This housing is the vacuum chamber of a robot's foam gripper, holds −75 kPa and hangs a 460 N load from its top; we need 100 a year. From the top's centre, x right and y rearward, it takes M6 wire inserts at (±31, 20) and (0, −46), G1/8 ports at (−156, −27) and (±101, −33), G3/8 at (151, −33), and 6 bar air at (167, 94) from a block drilled to suit, while a centred adapter covers 100 × 120 mm. A 400 × 280 mm plate, drilled to suit, closes the underside; its air holes, 13 centred rows of 18 and 19 by turns at 20 mm pitch, must all stay open, and four M22 × 1 ejectors enter the right end, sealing in 18 and 17 mm bores at 19 and 44.5 mm, fed between, sucking to 100 mm and exhausting past a seal at 105 mm. A 60 × 208 × 3 mm cover, drilled to suit, parts their exhaust from the vacuum.

One piece has to be chamber, air manifold and exhaust duct, so I mill it from 32 mm 6061-T6 plate and anodise it. At 100 a year a casting pattern wouldn't pay, since every bore would still be machined.

The M22 threads set the 30 mm height, with 3 mm of metal above them and 5 mm below, or 3.5 mm at the seal groove. The chamber is 370 × 250 × 20 mm. Twelve 12 mm posts carry the plate, each 12.5 mm from three air holes, and all other bosses stop 5 mm short of it, so no hole is blocked.

An 11.8 mm gallery, 33 mm from the right end, joins the four ejector necks directly under the air feed. The tips blow into a separate 32 × 180 mm duct. Its 20 × 40 mm outlet at (68, −46) starts 8 mm beside the adapter. Mount holes are blind, so they can't leak. Gallery and ejector bores are cut while the plate is still solid.

The model, in CadQuery:

```python
"""Body. The origin is the centre of the underside, with z up, so the top is at z = 30."""

import math
import cadquery as cq


class Thread:
    def __init__(self, d, pitch, drill):
        self.d, self.pitch, self.drill = d, pitch, drill


M3 = Thread(3, 0.5, 2.5)
M4 = Thread(4, 0.7, 3.3)
M6_STI = Thread(7.3, 1, 6.3)  # holding thread of a DIN 8140 wire insert M6
M22_FINE = Thread(22, 1, 21)
G1_8 = Thread(9.728, 0.907, 8.8)  # ISO 228 G1/8
G1_4 = Thread(13.157, 1.337, 11.8)  # ISO 228 G1/4
G3_8 = Thread(16.662, 1.337, 15.25)  # ISO 228 G3/8
EDGE = 0.4  # broken edges and lead-ins
THREAD_MOUTH = 0.2  # a port's chamfer runs out this far beyond its thread
CORNER_R = 1  # upright corners are broken too, so that they don't cut
LENGTH, WIDTH = 400, 280
BODY_H = 30
RIM, CHAMBER_DEPTH, CHAMBER_R, BOSS_R = 15, 20, 10, 8
BOSS_Z = 5  # bosses stop short of the plate, so that every air hole stays open
POST_D = 12
POSTS = [(-140, 72.5), (-80, 72.5), (0, 72.5), (130, 52.5),
         (120, -7.5), (0, 7.5), (-80, 7.5), (-140, 7.5),
         (-140, -72.5), (-80, -72.5), (0, -87.5), (120, -72.5)]
GROOVE_W = 2.6
GROOVE_DEPTH = 1.5
GROOVE_INSET = 12
SCREW_INSET, SCREWS_ALONG, SCREWS_ACROSS = 6.5, 8, 6
SCREW_X, SCREW_Y = LENGTH / 2 - SCREW_INSET, WIDTH / 2 - SCREW_INSET
ALONG = [SCREW_X * (2 * i / (SCREWS_ALONG - 1) - 1) for i in range(SCREWS_ALONG)]
ACROSS = [SCREW_Y * (2 * i / (SCREWS_ACROSS - 1) - 1) for i in range(1, SCREWS_ACROSS - 1)]
RIM_SCREWS = ([(x, -SCREW_Y) for x in ALONG] + [(SCREW_X, y) for y in ACROSS]
              + [(-x, SCREW_Y) for x in ALONG] + [(-SCREW_X, -y) for y in ACROSS])
PLATE_SCREWS = POSTS + RIM_SCREWS
PLATE_TAP_DEPTH, PLATE_DRILL_DEPTH = 8, 10
DOWEL_PRESS = 0.02
DOWEL_PROUD = 3
DOWEL_ROOM = 1.5
REAM_STOCK = 0.2
PLATE_DOWEL_D, PLATE_DOWEL_L = 4, 10
PLATE_DOWELS = [(-SCREW_X, 0), (SCREW_X, -10)]  # out of line, so that the plate fits one way only
SMALL_DOWEL_D, SMALL_DOWEL_L = 3, 8
MOUNTS = [(-31, 20), (31, 20), (0, -46)]
MOUNT_BOSS_D, MOUNT_TAP_DEPTH, MOUNT_DRILL_DEPTH = 18, 15, 17  # blind, so they can't leak
GAUGE_PORT = (-156, -27)  # G1/8, for a gauge
CAP_X, PORT_Y = 101, -33
AUX_PORT = (151, PORT_Y)  # G3/8, 15 across its core, for a second vacuum line
CAP_PORTS = [(-CAP_X, PORT_Y), (CAP_X, PORT_Y)]  # G1/8: vacuum switch and blow-off
PORT_TAP_DEPTH, PORT_BOSS_D, AUX_BOSS_D = 17, 20, 28
EXHAUST = (68, -46)
EXHAUST_W, EXHAUST_L = 20, 40
CARTRIDGES, CARTRIDGE_Z = 4, 16
CARTRIDGE_PITCH = (ACROSS[1] - ACROSS[0]) / 2
CARTRIDGES_Y = [(i + 0.5) * CARTRIDGE_PITCH for i in range(CARTRIDGES)]
HEAD_TAP_DEPTH, SHOULDER, SEAT_STEP, SEAT_END, EXHAUST_SEAT = 12.5, 14, 40, 50, 105
RINGS = (15.5, 14.5)
RING_STRETCH = 0.1
RING_GLAND = 1.2
GROOVE_ROOTS = [ring + RING_STRETCH for ring in RINGS]
SEATS = [root + 2 * RING_GLAND for root in GROOVE_ROOTS]
RAMP_ANGLE, RAMP_RISE = 20, 0.5  # ISO 3601-2 lead-ins, whose mouths are 0.4 wider than the rings
RAMP_L = RAMP_RISE / math.tan(math.radians(RAMP_ANGLE))
RAMPS = list(zip(SEATS, (SHOULDER, SEAT_STEP)))
WAY_D, OUTLET_D = 16.8, 12.5
FACE_CORD = 2
GALLERY_AT, GALLERY_TAP_DEPTH, GALLERY_BOSS_L, GALLERY_BOSS_FRONT = 33, 15, 48, -3
GALLERY_X = LENGTH / 2 - GALLERY_AT
DUCT = (66, CARTRIDGES_Y[0])
DUCT_W, DUCT_L, DUCT_R, DUCT_ROOF, DUCT_WALL, DUCT_GROOVE = 32, 180, 7, 4, 14, 3.3
COVER_W = DUCT_W + 2 * DUCT_WALL
COVER_L = DUCT_L + 2 * DUCT_WALL
COVER_INSET = 5
COVER_SCREWS = [(side * (COVER_W / 2 - COVER_INSET), side * step * CARTRIDGE_PITCH) for side in (-1, 1) for step in (-3.5, -1.5, 1.5, 3.5)]
COVER_DOWELS = [(0, side * (COVER_L / 2 - COVER_INSET)) for side in (-1, 1)]
COVER_TAP_DEPTH, COVER_DRILL_DEPTH = 6.5, 8
BLOCK_AT = (156, 94)
BLOCK_L = 58
BLOCK_W = 38
BLOCK_SCREW_INSET = 4
BLOCK_SCREWS = [(sx * (BLOCK_L / 2 - BLOCK_SCREW_INSET), sy * (BLOCK_W / 2 - BLOCK_SCREW_INSET))
                for sx, sy in ((-1, -1), (1, -1), (1, 1), (-1, 1))]
BLOCK_TAP_DEPTH = 6.5
BLOCK_DRILL_DEPTH = 7.5
BLOCK_DOWEL_SPAN = 36
BLOCK_DOWEL_Y = -14
BLOCK_DOWELS = [(side * BLOCK_DOWEL_SPAN / 2, BLOCK_DOWEL_Y) for side in (-1, 1)]
FEED = (GALLERY_X, BLOCK_AT[1])
FEED_D, FEED_RING = 8, 10  # down into the gallery, through an O-ring in the body's top


def shifted(points, by):
    return [(x + by[0], y + by[1]) for x, y in points]


def placed(tool, workplane):
    """The tool at every point of the workplane, reaching in against its normal."""
    return workplane.eachpoint(lambda loc: tool.val().moved(loc), True)


def from_below(tool, points, z=0):
    """The tool at places on a face that looks down."""
    upward = tool.rotate((0, 0, 0), (1, 0, 0), 180)
    return placed(upward, cq.Workplane("XY", origin=(0, 0, z)).pushPoints(points))


def from_above(tool, points, z):
    return placed(tool, cq.Workplane("XY", origin=(0, 0, z)).pushPoints(points))


def sink(d, depth):
    """A flat-bottomed hole, down from the origin."""
    return cq.Workplane("XY").circle(d / 2).extrude(-depth)


def cone(d, rise, length, depth=0):
    """A mouth that narrows to d, starting at the given depth."""
    return cq.Workplane(obj=cq.Solid.makeCone(
        d / 2 + rise, d / 2, length, cq.Vector(0, 0, -depth), cq.Vector(0, 0, -1)))


def lead_in(d, size=EDGE):
    return cone(d, size, size)


def tapped(thread, tap_depth, drill_depth):
    return sink(thread.d, tap_depth).union(sink(thread.drill, drill_depth))


def port(thread, tap_depth, drill_depth):
    return tapped(thread, tap_depth, drill_depth).union(lead_in(thread.d, THREAD_MOUTH))


def dowel_seat(d, length):
    return (
        sink(d - DOWEL_PRESS, length - DOWEL_PROUD)
        .union(sink(d - REAM_STOCK, length - DOWEL_PROUD + DOWEL_ROOM))
        .union(lead_in(d - DOWEL_PRESS))
    )


def rounded(width, length, radius, height, at=(0, 0), grow=0):
    """A block with round upright corners, larger by grow on every side."""
    return (
        cq.Workplane("XY")
        .center(*at)
        .rect(width + 2 * grow, length + 2 * grow)
        .extrude(height)
        .edges("|Z")
        .fillet(radius + grow)
    )


def chamber(height, grow=0):
    return rounded(LENGTH - 2 * RIM, WIDTH - 2 * RIM, CHAMBER_R, height, grow=grow)


def duct(height, grow=0):
    return rounded(DUCT_W, DUCT_L, DUCT_R, height, DUCT, grow)


def groove(outline, grow, height):
    return outline(height, grow + GROOVE_W / 2).cut(outline(height, grow - GROOVE_W / 2))


def deep_chamber():
    """Where the chamber has its full depth: round the housings of duct and gallery, and the bosses of mounts and ports."""
    front = DUCT[1] - COVER_L / 2
    core = (
        chamber(-1, -BOSS_R)
        .cut(rounded(COVER_W, WIDTH, BOSS_R, -1, (DUCT[0], front + WIDTH / 2), BOSS_R))
        .cut(rounded(2 * GALLERY_BOSS_L, WIDTH, BOSS_R, -1, (LENGTH / 2, GALLERY_BOSS_FRONT + WIDTH / 2), BOSS_R))
    )
    # Bosses that merge with the duct's housing
    for place, diameter in ((MOUNTS[1], MOUNT_BOSS_D), (CAP_PORTS[1], PORT_BOSS_D)):
        core = core.cut(cq.Workplane("XY").center(*place).circle(diameter / 2 + BOSS_R).extrude(-1))
    deep = (
        core.faces(">Z").wires().toPending()
        .offset2D(BOSS_R)  # grown back to size, which rounds every inside corner
        .extrude(CHAMBER_DEPTH, combine=False)
    )
    # Bosses that stand alone
    for places, diameter in (([MOUNTS[0], MOUNTS[2]], MOUNT_BOSS_D),
                             ([GAUGE_PORT, CAP_PORTS[0]], PORT_BOSS_D),
                             ([AUX_PORT], AUX_BOSS_D)):
        deep = deep.cut(cq.Workplane("XY").pushPoints(places).circle(diameter / 2).extrude(CHAMBER_DEPTH))
    return deep


exhaust = (
    cq.Workplane("XY", origin=(EXHAUST[0], EXHAUST[1], BODY_H))
    .slot2D(EXHAUST_L, EXHAUST_W, 90)
    .extrude(-DUCT_ROOF)
)
body = (
    rounded(LENGTH, WIDTH, CORNER_R, BODY_H)
    .cut(exhaust)
    .faces("<Z or >Z")
    .edges()
    .chamfer(EDGE)
)

# Chamber, posts and seal groove
body = (
    body.cut(chamber(BOSS_Z))
    .cut(deep_chamber())
    .union(cq.Workplane("XY").pushPoints(POSTS).circle(POST_D / 2).extrude(CHAMBER_DEPTH))
    .cut(groove(chamber, RIM - GROOVE_INSET, GROOVE_DEPTH))
    .cut(from_below(tapped(M4, PLATE_TAP_DEPTH, PLATE_DRILL_DEPTH), PLATE_SCREWS))
    .cut(from_below(dowel_seat(PLATE_DOWEL_D, PLATE_DOWEL_L), PLATE_DOWELS))
)

# Exhaust duct
body = (
    body.cut(duct(BODY_H - DUCT_ROOF))
    .cut(groove(duct, DUCT_GROOVE, BOSS_Z + GROOVE_DEPTH))
    .cut(from_below(tapped(M3, COVER_TAP_DEPTH, COVER_DRILL_DEPTH), shifted(COVER_SCREWS, DUCT), BOSS_Z))
    .cut(from_below(dowel_seat(SMALL_DOWEL_D, SMALL_DOWEL_L), shifted(COVER_DOWELS, DUCT), BOSS_Z))
)

# Bores of the cartridges and their air gallery
cartridge = (
    port(M22_FINE, HEAD_TAP_DEPTH, SHOULDER)
    .union(sink(SEATS[0], SEAT_STEP))
    .union(sink(SEATS[1], SEAT_END))
    .union(sink(WAY_D, EXHAUST_SEAT))
    .union(sink(OUTLET_D, LENGTH / 2 - DUCT[0]))
)
for seat, depth in RAMPS:
    cartridge = cartridge.union(cone(seat, RAMP_RISE, RAMP_L, depth))
gallery = port(G1_4, GALLERY_TAP_DEPTH, WIDTH / 2 - CARTRIDGES_Y[0])
right = cq.Workplane("YZ", origin=(LENGTH / 2, 0, CARTRIDGE_Z))
back = cq.Workplane("ZX", origin=(GALLERY_X, WIDTH / 2, CARTRIDGE_Z))
body = (
    body.cut(placed(cartridge, right.pushPoints([(y, 0) for y in CARTRIDGES_Y])))
    .cut(placed(gallery, back.pushPoints([(0, 0)])))
)

# Mounts and ports
body = (
    body.cut(from_above(tapped(M6_STI, MOUNT_TAP_DEPTH, MOUNT_DRILL_DEPTH), MOUNTS, BODY_H))
    .cut(from_above(port(G1_8, PORT_TAP_DEPTH, BODY_H - BOSS_Z), [GAUGE_PORT, *CAP_PORTS], BODY_H))
    .cut(from_above(port(G3_8, PORT_TAP_DEPTH, BODY_H - BOSS_Z), [AUX_PORT], BODY_H))
)

# Under the inlet block
feed = (
    sink(FEED_D, BODY_H - CARTRIDGE_Z)
    .union(sink(FEED_RING + 2 * FACE_CORD, GROOVE_DEPTH))
    .union(lead_in(FEED_RING + 2 * FACE_CORD, THREAD_MOUTH))
)
body = (
    body.cut(from_above(tapped(M3, BLOCK_TAP_DEPTH, BLOCK_DRILL_DEPTH), shifted(BLOCK_SCREWS, BLOCK_AT), BODY_H))
    .cut(from_above(dowel_seat(SMALL_DOWEL_D, SMALL_DOWEL_L), shifted(BLOCK_DOWELS, BLOCK_AT), BODY_H))
    .cut(from_above(feed, [FEED], BODY_H))
)

result = body
```
